Design the neck and peg head of a miniature mandolin, 40 a year, for a clockwork musician.

Datum: the tail end of the body, x along the strings, z = 0 on the front of the sound board, which is 1.5 mm thick. The body ends at x = 63. From x = 50 on, the sound board is cut away, and the body offers a slot 10.06 mm wide with its floor at z = -5. The figure's left hand closes round the neck at about x = 98 to 113.

Four strings run at y = ±1 and ±3 to the nut at x = 122, drawn just taut. Beyond the nut they go to four small pegs with 1.95 mm shanks. The instrument is held with its neck rising at 36°, and the peg head should then lie level. It may be up to 35 mm long. The neck has to hold by itself in the body; the hand adds only light support.

Neck and peg head are one piece of walnut, 7 mm thick, routed face down in a single setting and varnished. A separate head would need a joint at the thinnest, most visible place.

The neck is 10 mm wide. That fits the slot, and it leaves 2 mm of wood outside the outer strings. From x = 50 to 63 its lower 5 mm sits in the body, which gives glue on the floor and both sides. Towards the tail, a 2 mm thick tongue laps 3 mm onto the sound board and hides the joint.

At the nut the head turns by 36° against the neck's rise, so it ends up level. It is 30 mm long and widens from 10 to 14 mm. A 5 mm radius at the nut rounds off the corner.

The peg holes are 2 mm, 5 mm apart along the head and two on each side of its middle. At the narrowest place 1.6 mm of wood is left beside a peg hole.

Four pins at the nut turn the strings towards the pegs, which all lie at y = -7.7 to -11.7. Without them, strings drawn taut from the bridge would slip sideways and run 2 to 5 mm outside the neck's edge. The pins are 0.8 mm brass wire, 8.5 mm long, glued into four 0.8 mm holes at x = 121, y = -3.55, -1.55, 0.45 and 2.45, and they stand 1.5 mm out of the face. Each 0.3 mm string bears on the pin beside it and keeps its place. The holes go right through, so they are drilled in the same setting, and 1.2 mm of wood is left between them.

The model, in FreeCAD:

```python
"""Mandolin neck."""

import math
import FreeCAD as App
import Part
from FreeCAD import Vector


def polar(r, degrees, about=(0, 0)):
    return (about[0] + r * math.cos(math.radians(degrees)), about[1] + r * math.sin(math.radians(degrees)))


FRET_W, NUT_X, FRET_T, FRET_Z = 10, 122, 7, 2
PEGHEAD_L, PEGHEAD_W, PEGHEAD_TURN = 30, 14, -36
PEG_X, PEG_D = (9, 14, 19, 24), 2
STRING_Y, STRING_D = (-3, -1, 1, 3), 0.3
PIN_X, PIN_D = NUT_X - 1, 0.8  # brass pins turn the strings towards the pegs
NECK_LAP_X, NECK_HEEL_X = 47, 50  # the finger board laps onto the sound board; the heel is housed in the bowl


def block(x0, x1, y0, y1, z0, z1):
    return Part.makeBox(x1 - x0, y1 - y0, z1 - z0, Vector(x0, y0, z0))


def peg_places():
    return [polar(x, PEGHEAD_TURN, polar(way * 3, PEGHEAD_TURN + 90, (NUT_X, 0))) for x, way in zip(PEG_X, (-1, -1, 1, 1))]


def pin_places():
    """Each pin touches its string on the side towards which the pegs pull."""
    return [(PIN_X, y - (PIN_D + STRING_D) / 2) for y in STRING_Y]


def hole(place, d):
    return Part.makeCylinder(d / 2, FRET_T, Vector(place[0], place[1], FRET_Z - FRET_T))


head = App.Placement(Vector(NUT_X, 0, FRET_Z), App.Rotation(Vector(0, 0, 1), PEGHEAD_TURN))
near_low = head.multVec(Vector(0, -FRET_W / 2, 0))
far_low = head.multVec(Vector(PEGHEAD_L, -PEGHEAD_W / 2, 0))
far_high = head.multVec(Vector(PEGHEAD_L, PEGHEAD_W / 2, 0))
near_high = head.multVec(Vector(0, FRET_W / 2, 0))

# the low side of the peghead starts where it leaves the side of the finger board
t = (-FRET_W / 2 - near_low.y) / (far_low.y - near_low.y)
corner = Vector(near_low.x + t * (far_low.x - near_low.x), -FRET_W / 2, FRET_Z)

# a round about the nut joins the high sides
nut_high = Vector(NUT_X, FRET_W / 2, FRET_Z)
x, y = polar(FRET_W / 2, 90 + PEGHEAD_TURN / 2, (NUT_X, 0))
nut_round = Part.Arc(near_high, Vector(x, y, FRET_Z), nut_high).toShape()

sides = Part.makePolygon([
    nut_high,
    Vector(NECK_LAP_X, FRET_W / 2, FRET_Z),
    Vector(NECK_LAP_X, -FRET_W / 2, FRET_Z),
    corner,
    far_low,
    far_high,
    near_high,
])
plan = Part.Face(Part.Wire(sides.Edges + [nut_round]))

neck = plan.extrude(Vector(0, 0, -FRET_T))
neck = neck.cut([hole(p, PEG_D) for p in peg_places()] + [hole(p, PIN_D) for p in pin_places()])
neck = neck.cut(block(0, NECK_HEEL_X, -9, 9, -9, 0))

result = neck
Part.show(result)
```
